Gauges are connected to the valve by pushing a 1/8 inch needle through a test nipple. We need the plug inside the nipple that lets the needle through, seals round it, and closes again when it is pulled out.

The nipple's bore is 7 mm in diameter. From its floor, which has a 3.5 mm hole, there are 15 mm of length up to a brass retainer that also has a 3.5 mm hole. The plug is pushed in from the retainer's end. It holds back water at 16 bar, from -5 to 105 °C; a screwed cap gives a second seal between measurements. Each valve has two nipples, so we need 3,000 a year.

To close again after the needle, the rubber must be under pressure all round. The plug is therefore 8 mm across for a 7 mm bore, a squeeze of 12.5%. That makes its 9 mm of length grow to about 12, which the 15 mm space allows.

The needle sets the limit on the plug's length (`CORE_H`). Round a 3.175 mm needle the space holds only 458 mm³, and a plug 10 mm long would have 468 mm³ of rubber. Rubber hardly compresses, so the needle would jam or force some of it out through the holes. At 9 mm the plug has 418 mm³ of rubber, which leaves 40 mm³ free for its growth in hot water.

EPDM suits hot water and glycol. The plug is compression moulded solid and then pierced along its axis, so that no rubber is missing when the needle comes out.

Each end has a funnel, 3.5 mm wide and 3 deep, which leads the needle to the piercing. It is as wide as the holes in floor and retainer. Both ends are alike, so the plug can't go in the wrong way round, and 0.8 mm chamfers help it into the tight bore.

The model, in CadQuery:

```python
"""Nipple core. Drawn free: the nipple's bore squeezes it shut, until a gauge's needle is pushed through."""

import cadquery as cq

CORE_D = 8
CORE_H = 9  # at 10, the rubber has no room beside the needle
FUNNEL_H = 3
PRICK_D = 0.4
NEEDLE_D = 3.5

pierced = True

# Moulded solid, then pierced from funnel to funnel; that takes no rubber away and closes again, but is drawn as a fine hole
core = (
    cq.Workplane("XZ")
    .polyline([
        (0, FUNNEL_H),
        (NEEDLE_D / 2, 0),
        (CORE_D / 2, 0),
        (CORE_D / 2, CORE_H),
        (NEEDLE_D / 2, CORE_H),
        (0, CORE_H - FUNNEL_H),
    ])
    .close()
    .revolve(360, (0, 0), (0, 1))
    .faces("%CYLINDER")
    .edges("%CIRCLE")
    .chamfer(0.8)
)
if pierced:
    core = core.cut(cq.Workplane("XY").circle(PRICK_D / 2).extrude(CORE_H))

result = core
```
